- Turning body of a floor-mounted welding robot; it carries the shoulder joint and the cables. 300 a year.
- Datum: waist axis, floor z = 0, front = -x.
- Waist: motor flange on top at z = 188 (pilot 110, four M8 on 145). Reducer case from below at z = 144 (pilot 156, flange 185, twelve M8 on 171).
- Shoulder axis along y at x = -160, z = 450: same motor at y = -22, same reducer at y = 22. The lower arm's hub turns from y = 63 outward.
- Base top: z = 163.
- Each joint: 600 N m rated, 1,500 N m peak.
- Runaway stops: the lower arm swings from 150° forward of plumb to 70° back. Its buffers, at y = 18 to 60 and with their faces 12° (front) and 72° (rear) behind the arm's centreline, touch 2° beyond that and strike at 115 mm radius with 52 kN. The waist turns 170° each way from straight ahead. A capped pin on the base, at x = 188 and up to z = 174, takes 20 kN.
- A 35 mm cable bundle rises through the floor behind the waist motor. The bracket of its cable chain hangs under the floor at x = 100, y = -75, on two M5 screws 26 mm apart, square to the radius from the waist axis.
- Weld spatter; lifted by crane.

Neither drive has to hold up the turret's weight, while its stops take 52 kN, so I choose ductile iron. At 300 a year it is sand cast in a core set and milled.

The shoulder sits on a closed box of 8 mm walls, because the waist's 1,500 N m would twist an open cheek about its height. A 36 mm hole in each web holds and empties its core. The floor is 11 mm thick, and 25 mm under the cheek, where the shoulder's moment enters.

Each stop lug joins the shoulder drum over 48 mm and is 43 mm deep. With the force 15 mm outside the drum, bending at the root is 52,000 x 15 / (43 x 48² / 6) = 47 MPa.

Reducer seat and motor pad of each joint are cut in one set-up, so that motor and input gear line up. The tray behind the cheek takes the cables through a 44 mm hole. The bosses for the M12 lifting eyes stand on the floor, through which they are fed in casting.

CAD program (CadQuery, mm):

```python
"""Turret."""

import math
import cadquery as cq

SHOULDER_X, SHOULDER_Z = -160, 450
SHOULDER_RANGE = (-150, 70)
WAIST_Z = 188  # flange of the waist motor
MOTOR_Y = -22  # flanges of the shoulder and elbow motors
STOCK = 2  # on machined faces of castings
LEAD = 0.8  # lead-in of bores and spigots
PITCHES = {2: 0.4, 3: 0.5, 4: 0.7, 5: 0.8, 6: 1, 8: 1.25, 10: 1.5, 12: 1.75, 16: 1.5}
TAP_DRILL = {3: 2.5, 4: 3.3, 5: 4.2, 6: 5, 8: 6.8, 12: 10.2, 16: 14.5}
CLEAR = {2: 2.4, 3: 3.4, 4: 4.5, 5: 5.5, 6: 6.6, 8: 9, 10: 11, 12: 13.5}
CAST_GAP = 4  # between a face that stays as cast and what runs past it
BIG_SIDE, BIG_CORNER, BIG_PILOT, BIG_PCD, BIG_SCREW = 130, 166, 110, 145, 8
RV60_OD, RV60_PILOT, RV60_PCD, RV60_SCREW = 185, 156, 171, 8
CASE_SCREWS = 12
WALL_Z = 20
SEAT_Z = 44
CASE_END_Z = 82
HUB_Z = 85
CASE_THREAD, MOTOR_THREAD = 18, 15  # both blind, so that no grease passes the O-rings
THREAD = {3: 8, 4: 10, 5: 12, 6: 12, 8: 16, 12: 22}  # depth of the other blind threads
WAIST_PORT_R, PORT_ANGLE, PORT_THREAD = 74, 15, 8  # the waist's nipple stands beside its motor, the others on their drums
OVERRUN = 2  # degrees from the end of the range to the first touch
ARM_DOG_ANGLE, ARM_DOG_HALF, ARM_DOG_Z = 42, 30, 38  # half: from its middle to the face of each buffer
LUG = [(95, 0), (124, 0), (124, 14), (96, 48), (84, 48)]  # on the turret: radius, and distance behind the face that is struck
DRUM_R = 162
BASE_WALL = 9
EYE = 12
EYE_BOSS_D = 30
TURRET_EYES = [(-10, 143), (-10, -143)]
CHAIN_R = 125
BRACKET_BEARING = -37
BRACKET_HOLES = 26
BRACKET_BOSS, BRACKET_SEAT = 18, 12  # cast bosses for its screws on the turret's floor, and their spot faces
TURRET_R, TURRET_Z, TURRET_WALL, TRAY_FLOOR = 159, 165, 8, (172, 183)
CHEEK_Y, CHEEK_REAR, SHOULDER_R = (-16, 60), -102, 100
CHEEK_HOLE_AT, CHEEK_HOLE = (-146, 280), 36  # the cheek is a closed box, whose core is held and emptied through both webs
SOLE_X, SOLE_R, SOLE_T = -50, 88, 14  # the floor is this much thicker under the cheek, in front of x and outside the waist motor's seat
PROW = ((178, -160), (400, -238))  # height and x of the prow's front
TRAY_RIM, SLOPE_FOOT, SLOPE_TOP = 250, -25, (-246, 400)
HOOD_X, HOOD_Y, HOOD_Z, HOOD_CHIN = (22, 188), (158, 110), (186, 277), (150, 242)  # rear of the tray
LID_SCREWS = [(x, s * y) for x, y in ((96, 127), (181, 103)) for s in (1, -1)]
REEL_PAD, REEL_Y, REEL_HOLES = (-20, 221, 88, 58), 163, (62, 36)  # x, z, length, height
DRAIN_AT, DRAIN = (-133, 227), (56, 14)  # bearing and height; size
DOG_X, DOG_W, DOG_Z, DOG_LEDGE = (-200, -174), 20, (156, 240), (-232, 222)
RISER_AT, HARNESS_HOLE = (124, 10), 44
TRAY_CLIPS, TRAY_BOSS_Z = ((45, 88), (70, -117)), 195


def pos(x, y, z=0):
    return cq.Location((x, y, z))


def rot_x(angle):
    return cq.Location((0, 0, 0), (1, 0, 0), angle)


def rot_z(angle):
    return cq.Location((0, 0, 0), (0, 0, 1), angle)


BACKWARD = cq.Location(cq.Plane((0, 0, 0), (0, 1, 0), (1, 0, 0)))  # z along +x
NEAR, FAR = rot_x(90), rot_x(-90)  # z along -y, z along +y
FLIP = rot_x(180)
WAIST = pos(0, 0, WAIST_Z) * rot_z(-90) * FLIP
SHOULDER = pos(SHOULDER_X, MOTOR_Y, SHOULDER_Z) * FAR
BRACKET_TOP = rot_z(BRACKET_BEARING) * pos(CHAIN_R, 0, TRAY_FLOOR[1])
SHOULDER_PORT = SHOULDER * rot_z(PORT_ANGLE) * pos(SHOULDER_R, 0, WALL_Z) * BACKWARD
WAIST_ZERO, WAIST_KEY, KEY = rot_z(185.5), 8, 4
TURRET_ZERO = (WAIST_ZERO * pos(0, 0, TURRET_Z) * FLIP, 157, 166, WAIST_KEY)
CHEEK_ZERO = (SHOULDER * rot_z(180) * pos(0, 0, CASE_END_Z), 90, 104, KEY)


def at(tool, *places):
    """A copy of the tool at each place."""
    return cq.Workplane("XY").newObject([tool.val().moved(place) for place in places])


def rod(d, z0, z1):
    """A cylinder from z0 to z1."""
    return cq.Workplane("XY", origin=(0, 0, z0)).circle(d / 2).extrude(z1 - z0)


def block(x0, x1, y0, y1, z0, z1):
    return cq.Workplane("XY").box(x1 - x0, y1 - y0, z1 - z0, centered=False).translate((x0, y0, z0))


def turned(*points):
    """(radius, z) points, revolved about Z."""
    return cq.Workplane("XZ").polyline(points).close().revolve(360, (0, 0, 0), (0, 1, 0))


def tapped(d, depth=None):
    """A blind thread, down from the origin, with its tap drill running on."""
    depth = depth or THREAD[d]
    r, end = TAP_DRILL[d] / 2, -depth - 2 * PITCHES[d]
    return turned((0, 0), (d / 2, 0), (d / 2, -depth), (r, -depth), (r, end), (0, end - 0.36 * r))


def seat(d, z0, z1):
    """A bore from its mouth at z0 to z1, with a lead-in."""
    r, way = d / 2, math.copysign(LEAD, z1 - z0)
    return turned((0, z0), (r + LEAD, z0), (r, z0 + way), (r, z1), (0, z1))


def zero_notch(place, r0, r1, width):
    notch = block(r0, r1, -width / 2, width / 2, -width, 1)
    return at(notch.union(rod(width, -width, 1).translate((r0, 0, 0))), place)


def circle(pcd, count, start=None):
    """Points of a bolt circle; they straddle the axes unless a start is given."""
    start = 180 / count if start is None else start
    return [polar(pcd / 2, start + 360 * k / count) for k in range(count)]


def polar(r, angle):
    return r * math.cos(math.radians(angle)), r * math.sin(math.radians(angle))


def corners(w, h, x=0, y=0):
    return [(x + i * w / 2, y + j * h / 2) for i in (1, -1) for j in (1, -1)]


def cut_reducer_seat(body, joint):
    """The pad, pilot and threads of a motor, and the pilot, seat and threads of its reducer's case."""
    lead_in = turned((0, 0), (BIG_PILOT / 2 + LEAD, 0), (BIG_PILOT / 2, LEAD / math.tan(math.radians(30))), (0, WALL_Z))  # for the O-ring
    return (
        body.cut(at(rod(RV60_OD + 2, SEAT_Z, CASE_END_Z), joint))
        .cut(at(seat(RV60_PILOT, SEAT_Z, WALL_Z), joint))
        .cut(at(rod(BIG_PILOT, -STOCK, WALL_Z), joint))
        .cut(at(lead_in, joint))
        .cut(at(rod(BIG_CORNER + 6, -2 * STOCK, 0), joint))
        .cut(at(tapped(BIG_SCREW, MOTOR_THREAD), *[joint * FLIP * pos(*p) for p in circle(BIG_PCD, 4)]))
        .cut(at(tapped(RV60_SCREW, CASE_THREAD), *[joint * pos(*p, SEAT_Z) for p in circle(RV60_PCD, CASE_SCREWS, 0)]))
    )


def grease_port(drum):
    """From the outside of a drum into the room between motor and reducer."""
    r, end = TAP_DRILL[6] / 2, -(drum - RV60_PILOT / 2 + 4)
    return turned((0, 0), (3, 0), (3, -PORT_THREAD), (r, -PORT_THREAD), (r, end), (0, end - 0.6 * r))


def motor_pad(z0, z1):
    half = BIG_SIDE / 2 + 4
    return (
        block(-half, half, -half, half, z0, z1)
        .intersect(rod(BIG_CORNER + 4, z0, z1))
        .faces("<Z")
        .edges()
        .chamfer(STOCK + LEAD)  # the edge is still broken once the pad is faced
    )


BRACKET_SCREWS = [BRACKET_TOP * pos(*p) for p in circle(BRACKET_HOLES, 2, 90)]


def prow_plan(z, nose, inset=0):
    """The round tray, drawn out in front to the oval prow that carries the shoulder."""
    r = TURRET_R - inset
    return (
        cq.Workplane("XY", origin=(0, 0, z))
        .moveTo(0, r)
        .ellipseArc(-nose - inset, r, 90, 270)
        .threePointArc((r, 0), (0, r))
        .close()
        .val()
    )


def prow(inset=0):
    return cq.Workplane(obj=cq.Solid.makeLoft([prow_plan(z, nose, inset) for z, nose in PROW], True))


def hood(inset=0):
    """The rear of the tray, over the harness."""
    (x0, x1), (y0, y1), (z0, z1) = HOOD_X, HOOD_Y, HOOD_Z
    chin = (
        cq.Workplane("XZ")
        .polyline([(HOOD_CHIN[0] - inset, z0), (x1 + 1, z0), (x1 + 1, HOOD_CHIN[1] + 2 * inset)])
        .close()
        .extrude(y0, both=True)
    )
    return (
        cq.Workplane("XY", origin=(0, 0, z0 + inset))
        .polyline([(x0 - inset, inset - y0), (x1 - inset, inset - y1), (x1 - inset, y1 - inset), (x0 - inset, y0 - inset)])
        .close()
        .extrude(z1 - z0)
        .edges("|Z and >X")
        .fillet(12 - inset)
        .cut(chin)
    )


def turret_casting():
    near, far = CHEEK_Y
    (z0, nose0), (z1, nose1) = PROW
    floor = TRAY_FLOOR[1]

    # the sole of the cheek
    sole = block(SOLE_X - 300, SOLE_X, -200, 200, floor, floor + SOLE_T).cut(rod(2 * SOLE_R, floor, floor + SOLE_T))
    tray_room = (
        prow(TURRET_WALL)
        .cut(block(-300, 300, -300, 300, 0, floor))
        .union(hood(TURRET_WALL))
        .cut(sole)
        .cut(at(rod(16, HOOD_Z[1] - 18, HOOD_Z[1] + 20), *[pos(*p) for p in LID_SCREWS]))
        .cut(at(rod(20, floor, TRAY_BOSS_Z), *[pos(*p) for p in TRAY_CLIPS]))
        .cut(at(rod(BRACKET_BOSS, 0, STOCK), *BRACKET_SCREWS))
        # these bosses stand on the floor, through which they are fed in casting
        .cut(at(rod(EYE_BOSS_D, floor, TRAY_RIM), *[pos(*p) for p in TURRET_EYES]))
    )

    drum = rod(2 * SHOULDER_R, near - MOTOR_Y, far - MOTOR_Y + STOCK).edges("<Z").fillet(7)

    # the rim falls from the shoulder to the sides
    slope = (
        cq.Workplane("XZ")
        .polyline([SLOPE_TOP, (SLOPE_FOOT, TRAY_RIM), (200, TRAY_RIM), (200, z1 + 1), (SLOPE_TOP[0], z1 + 1)])
        .close()
        .extrude(200, both=True)
    )
    x, z, length, height = REEL_PAD
    body = (
        prow()
        .cut(slope)
        .cut(block(-300, 0, far, 200, TRAY_RIM, z1))  # room for the lower arm
        .union(rod(2 * DRUM_R - 1, TURRET_Z, z0 + 1))
        .union(hood())
        .union(block(x - length / 2, x + length / 2, -REEL_Y, REEL_Y, z - height / 2, z + height / 2))
        .cut(tray_room)
        .cut(rod(2 * (TURRET_R - BASE_WALL), TURRET_Z, TRAY_FLOOR[0]))
    )

    for y in (near, far - TURRET_WALL):  # the two webs of the cheek
        web = (
            cq.Workplane("XZ", origin=(0, y, 0))
            .polyline([(nose0 + 4 + y * y / 300, z0), (CHEEK_REAR, z0), (CHEEK_REAR, z1), (nose1 + 4 + y * y / 200, z1)])
            .close()
            .extrude(-TURRET_WALL)
        )
        body = body.union(web)
    body = (
        body.union(block(CHEEK_REAR - TURRET_WALL, CHEEK_REAR, near, far, z0, z1))  # its rear wall
        .cut(at(rod(CHEEK_HOLE, near, far), pos(CHEEK_HOLE_AT[0], 0, CHEEK_HOLE_AT[1]) * FAR))
        .union(at(drum, SHOULDER))
    )

    for lean, sense in zip(SHOULDER_RANGE, (-1, 1)):  # shoulder stops
        lug = (
            cq.Workplane("XY", origin=(0, 0, ARM_DOG_Z))
            .polyline([(r, sense * behind) for r, behind in LUG])
            .close()
            .extrude(HUB_Z - CAST_GAP - ARM_DOG_Z)
        )
        body = body.union(at(lug, SHOULDER * rot_z(lean + ARM_DOG_ANGLE + sense * (ARM_DOG_HALF + OVERRUN) - 90)))

    body = (
        body.union(block(*DOG_X, -DOG_W / 2, DOG_W / 2, *DOG_Z))  # waist stop
        .union(block(DOG_X[0], nose0 + 4, -DOG_W / 2, DOG_W / 2, z0, DOG_Z[1]))
        .union(block(DOG_LEDGE[0], DOG_X[0], -DOG_W / 2, DOG_W / 2, DOG_LEDGE[1], DOG_Z[1]))
        .union(at(rod(2 * SHOULDER_R, WAIST_Z - floor + 1, SEAT_Z + STOCK), WAIST))
        .union(at(rod(18, -STOCK, WALL_Z), WAIST * pos(0, -WAIST_PORT_R)))
        .union(at(motor_pad(-STOCK, WALL_Z), WAIST, SHOULDER))
        .cut(at(rod(BIG_PILOT - 2 * STOCK, -STOCK, WALL_Z + STOCK), WAIST, SHOULDER))
        .cut(at(rod(RV60_PILOT - 2 * STOCK, WALL_Z + STOCK, SEAT_Z + STOCK), WAIST, SHOULDER))
        .cut(at(rod(RV60_OD + 2 - 2 * STOCK, SEAT_Z + STOCK, CASE_END_Z + STOCK), WAIST, SHOULDER))
        .cut(at(rod(HARNESS_HOLE, TURRET_Z, HOOD_Z[0] + 20), pos(*RISER_AT)))
    )

    drain = cq.Workplane("XY").ellipse(DRAIN[0] / 2, DRAIN[1] / 2).extrude(25, both=True)
    return (
        body.cut(at(drain, rot_z(DRAIN_AT[0]) * pos(TURRET_R, 0, DRAIN_AT[1]) * BACKWARD))
        .cut(block(0, 200, -200, 200, HOOD_Z[1], HOOD_Z[1] + 30))
    )


REEL_SCREWS = [pos(x, s * REEL_Y, z) * (FAR if s > 0 else NEAR) for s in (-1, 1) for x, z in corners(*REEL_HOLES, *REEL_PAD[:2])]

turret = (
    turret_casting()
    .cut(at(rod(2 * SHOULDER_R + 4, SEAT_Z, SEAT_Z + STOCK), WAIST))
    .cut(at(rod(6, -STOCK, WALL_Z + STOCK), WAIST * pos(0, -WAIST_PORT_R)))
    .cut(at(rod(2 * SHOULDER_R + 4, CASE_END_Z, CASE_END_Z + STOCK), SHOULDER))
)
for joint in (WAIST, SHOULDER):
    turret = cut_reducer_seat(turret, joint)
turret = (
    turret.cut(at(grease_port(SHOULDER_R), SHOULDER_PORT))
    .cut(at(tapped(4), *[pos(*p, HOOD_Z[1]) for p in LID_SCREWS]))
    .cut(at(tapped(5), *[pos(*p, TRAY_BOSS_Z) for p in TRAY_CLIPS]))
    .cut(at(tapped(EYE), *[pos(*p, TRAY_RIM) for p in TURRET_EYES]))
    .cut(at(rod(BRACKET_SEAT, 0, STOCK), *BRACKET_SCREWS))
    .cut(at(rod(CLEAR[5], TRAY_FLOOR[0] - TRAY_FLOOR[1], 0), *BRACKET_SCREWS))
    .cut(at(rod(6, -26, 0), *REEL_SCREWS))
    .cut(zero_notch(*TURRET_ZERO))
    .cut(zero_notch(*CHEEK_ZERO))
)

result = turret
```
